- Makes a glowing outline round the right eye of a small robot, and carries the eye's two inlays.
- Datum: head centre. The eye's middle is 21.3 to the robot's right and 2.2 up; ellipses are seen square to the face. Sizes in mm.
- Visor: a sphere of outer radius 42.5 with a 1.5 wall and an elliptical opening 22.4 x 31.6. The part is fitted from inside.
- Inlays, glued in from the front: an opaque mask 17.2 x 26.4 with its back at radius 41.1, and a pupil set within it.
- Lamps: on a board 21.6 in front of the head's centre, shining forward.
- A finger pressing from outside must not push the eye loose, and no light may leak past its edge.
- 2,000 a year.

The ring has to guide light, so it is clear, green-tinted polycarbonate, injection moulded. Floor and rim are one piece: the lamps light the floor from behind, and the light leaves at the rim.

The floor is a curved plate 1.7 mm thick that lies against the inside of the visor. It is 0.8 mm larger all round than the rim and so laps about 0.6 mm behind the opening's edge. That gives the glue a seat, but the lap is clear and lets the lamps shine into the 0.18 mm gap round the rim. So the glue must be opaque black, run unbroken round the lap and fill the gap; with clear glue, light leaks there. A push from outside bears on the glue, since the part went in from behind.

The rim is 2.2 mm wide, has 0.18 mm of play in the opening and stands 0.2 mm proud of the visor, which keeps the outline crisp. Inside it a well of 17.6 x 26.8 mm leaves 0.2 mm round the mask. The floor's rear edge is rounded by 0.55 mm.

The model, in CadQuery:

```python
"""Eye ring right."""

import math
import cadquery as cq

POST_DRAFT = 0.6
WALL = 1.5
HEAD_R = 42.5
EYE = (21.3, 2.2)
EYE_RING = (11, 15.6)
EYE_WHITE = (8.6, 13.2)


def ball(r):
    """Its poles and seam lie where no piece of the head is."""
    return cq.Workplane(cq.Plane((0, 0, 0), (0, 0, -1), (0, 1, 0))).sphere(r)


def oval(size, at, z0=10, z1=50, grow=0.0, draft=POST_DRAFT):
    """An elliptic post that has its size three quarters of the way out of the head, and narrows outward by the draft."""
    low, high = [grow - (z - 0.75 * HEAD_R) * math.tan(math.radians(draft)) for z in (z0, z1)]
    return (
        cq.Workplane("XY", origin=(*at, z0))
        .ellipse(size[0] + low, size[1] + low)
        .workplane(offset=z1 - z0)
        .ellipse(size[0] + high, size[1] + high)
        .loft(ruled=True)
    )


def head_shell(inside, outside):
    return ball(outside).cut(ball(inside))


RING_BACK, EYE_SEAT = HEAD_R - WALL - 1.7, HEAD_R - WALL


def make_eye_ring_left():
    """A light guide: its rim stands in the visor, and its floor carries the white and the pupil."""
    floor = (
        head_shell(RING_BACK, EYE_SEAT)
        .intersect(oval(EYE_RING, EYE, grow=0.8))
        .edges()
        .filter(lambda edge: edge.positionAt(0.5).Length < RING_BACK + 0.1)
        .fillet(0.55)
    )
    rim = head_shell(EYE_SEAT - 0.4, HEAD_R + 0.2).intersect(
        oval(EYE_RING, EYE).cut(oval(EYE_WHITE, EYE, 5, 55, 0.2, -POST_DRAFT))
    )
    return floor.union(rim)


result = make_eye_ring_left().mirror("YZ")
```
